Inside a small linear drive, a frameless motor turns a ball nut, and the screw pulls a push rod. This shaft ties together everything that rotates. Distances run rearward from the drive's mounting face.

- Ball nut: body 26 x 24 mm; the rear of its flange is at 38 mm, with four M4 holes on a 36 mm circle, 30 degrees to either side of one diameter.
- Screw: 10 mm, reaching back to 92 mm at most.
- Rotor ring: bore 40 mm, from 48 to 70 mm. It goes in from the front through a 51 mm stator bore.
- Two 6004 bearings side by side, 84 to 108 mm.
- Brake hub: bore 8 mm, 126 to 136 mm, key 2 x 2 x 8. Encoder hub: bore 8 mm, ending at 183.5 mm.
- Torque 1.25 N m, 2.4 N m peak; brake 1 N m; 2,400 rpm.
- Peak pull of the screw on the nut: 3.4 kN forward.
- Quantity: 120 a year.

Nut, rotor and bearings must run true to each other. All outside diameters are therefore turned in one chucking on a centre, from C45, and the bearing journal is ground. The nut's bore and the face round it are finished last, in a second chucking: a collet holds the shaft by the ground journal, and the rotor's seat is clocked true.

The nut sits inside the rotor, which keeps the drive short. The front is bored 26 mm for it, and a 12 mm bore runs on to 94 mm for the screw's end. A 46 mm flange takes the nut's four M4 screws and is the rotor's stop. The rotor is glued on a 39.97 mm seat.

The 20 mm journal holds both bearings between a 26 mm shoulder and a circlip. The screw pulls the shaft forward, so the circlip's groove takes the thrust: 3,400 N / 30.6 mm² = 111 MPa, which C45 carries. Where the screw's bore reaches under the journal, 4 mm of wall remains.

The tail is 8 mm, to suit brake and encoder, with a keyseat 1.2 mm deep. One newton metre of braking gives about 10 MPa of shear in the plain section.

The part in CadQuery (millimetres):

```python
"""Drive shaft. Carries the ball nut in its front end, and the rotor round it."""

import math
import cadquery as cq

SLIP = 0.03  # clearance of a spigot
JOURNAL = 0.01  # k5, under a bearing's inner ring
LEAD_IN = 0.5
EDGE = 0.3
PITCH = {3: 0.5, 4: 0.7, 5: 0.8, 6: 1, 8: 1.25, 10: 1.5}
POINT = math.tan(math.radians(20))
CENTRE_D, CENTRE_DEEP = 3, 2.6  # centre hole, 60 degrees
BEARINGS = {6004: (20, 42, 12), 6005: (25, 47, 12), 6202: (15, 35, 11)}
SHOULDER_D = 26
CIRCLIPS = {15: (14.3, 1, 3.6, 2.2), 17: (16.2, 1, 3.8, 2.3), 20: (19, 1.2, 4, 2.6), 35: (37, 1.5, 5.4, 3.4)}  # DIN 471, 472: groove, thickness, lug, width
APPROACH = 23
HOUSING_REAR = 116
PUSH_REAR = 118
DRIVE_SEAM = 118
DRIVE_STATOR = dict(d=70, stack=18, ends=5, bore=51, shaft=40, rim=2, slots=18, poles=20)
DRIVE_STATOR_Z, DRIVE_BEARING_Z, DRIVE_TAIL_END = 68, 84, 184
BALL_D = 10
BALL_L = 66
BALL_NUT_Z = 38
BALL_NUT_D = 26
BALL_NUT_L = 24
BALL_FLANGE_D = 46
BALL_PCD = 36
BALL_ANGLES = (30, 150, 210, 330)
SCREW_ROOM_Z = PUSH_REAR - HOUSING_REAR + BALL_L + APPROACH + 3
BRAKE_PLATE_T = 8
BRAKE_HUB_L = 10
BRAKE_Z = DRIVE_SEAM + BRAKE_PLATE_T
TAIL_D, TAIL_KEY_B, TAIL_KEY_L, TAIL_KEY_T1 = 8, 2, 8, 1.2


def circle_of(pcd, angles, z=0):
    return [(pcd / 2 * math.cos(math.radians(a)), pcd / 2 * math.sin(math.radians(a)), z) for a in angles]


def half_section(*corners):
    """Half the section of a round piece. Corners: (diameter, z) or (diameter, z, chamfer)."""
    points, out = [cq.Vector(c[0] / 2, c[1]) for c in corners], []
    for k, (corner, point) in enumerate(zip(corners, points)):
        if len(corner) > 2:
            out += [point + (other - point).normalized() * corner[2] for other in (points[k - 1], points[(k + 1) % len(points)])]
        else:
            out.append(point)
    return cq.Workplane("XZ").polyline(out).close()


def clip_groove(d, face):
    """Corners of the circlip groove that begins at a face, in rising order."""
    root, thick = CIRCLIPS[round(d)][:2]
    end = face + thick + 0.1
    return [(d, face), (root, face), (root, end), (d, end)]


def tapped(d, depth):
    """Cutter of a tapped hole that runs up from the origin."""
    pitch = PITCH[d]
    core, floor = round(d - pitch, 1), depth + 2.5 * pitch
    return half_section(
        (0, 0), (d, 0), (d, depth), (core, depth), (core, floor), (0, floor + POINT * core / 2)
    ).revolve(360, (0, 0, 0), (0, 1, 0))


seat, journal, clip = DRIVE_STATOR["shaft"] - SLIP, BEARINGS[6004][0] + JOURNAL, DRIVE_BEARING_Z + 2 * BEARINGS[6004][2]
rotor, pocket, hollow = (DRIVE_STATOR_Z - DRIVE_STATOR["stack"] - 2, DRIVE_STATOR_Z + 2), BALL_NUT_Z + BALL_NUT_L + 1, BALL_D + 2

shaft = half_section(
    (BALL_FLANGE_D, BALL_NUT_Z, EDGE), (BALL_FLANGE_D, rotor[0], EDGE),
    (seat, rotor[0]), (seat, rotor[1], LEAD_IN),
    (SHOULDER_D, rotor[1]), (SHOULDER_D, DRIVE_BEARING_Z, EDGE),
    (journal, DRIVE_BEARING_Z), *clip_groove(journal, clip), (journal, clip + 4, LEAD_IN),
    (TAIL_D, clip + 4), (TAIL_D, DRIVE_TAIL_END, LEAD_IN),
    (CENTRE_D, DRIVE_TAIL_END), (0, DRIVE_TAIL_END - CENTRE_DEEP),
    (0, SCREW_ROOM_Z + POINT * hollow / 2), (hollow, SCREW_ROOM_Z), (hollow, pocket),
    (BALL_NUT_D, pocket), (BALL_NUT_D, BALL_NUT_Z, LEAD_IN),
).revolve(360, (0, 0, 0), (0, 1, 0))

for place in circle_of(BALL_PCD, BALL_ANGLES, BALL_NUT_Z):
    shaft = shaft.cut(tapped(4, 7.2).translate(place))

# Round-ended keyseat along z, open toward +x
keyseat = (
    cq.Workplane("YZ", origin=(TAIL_D / 2 - TAIL_KEY_T1, 0, BRAKE_Z + BRAKE_HUB_L / 2))
    .slot2D(TAIL_KEY_L, TAIL_KEY_B, 90)
    .extrude(TAIL_D)
)

result = shaft.cut(keyseat)
```
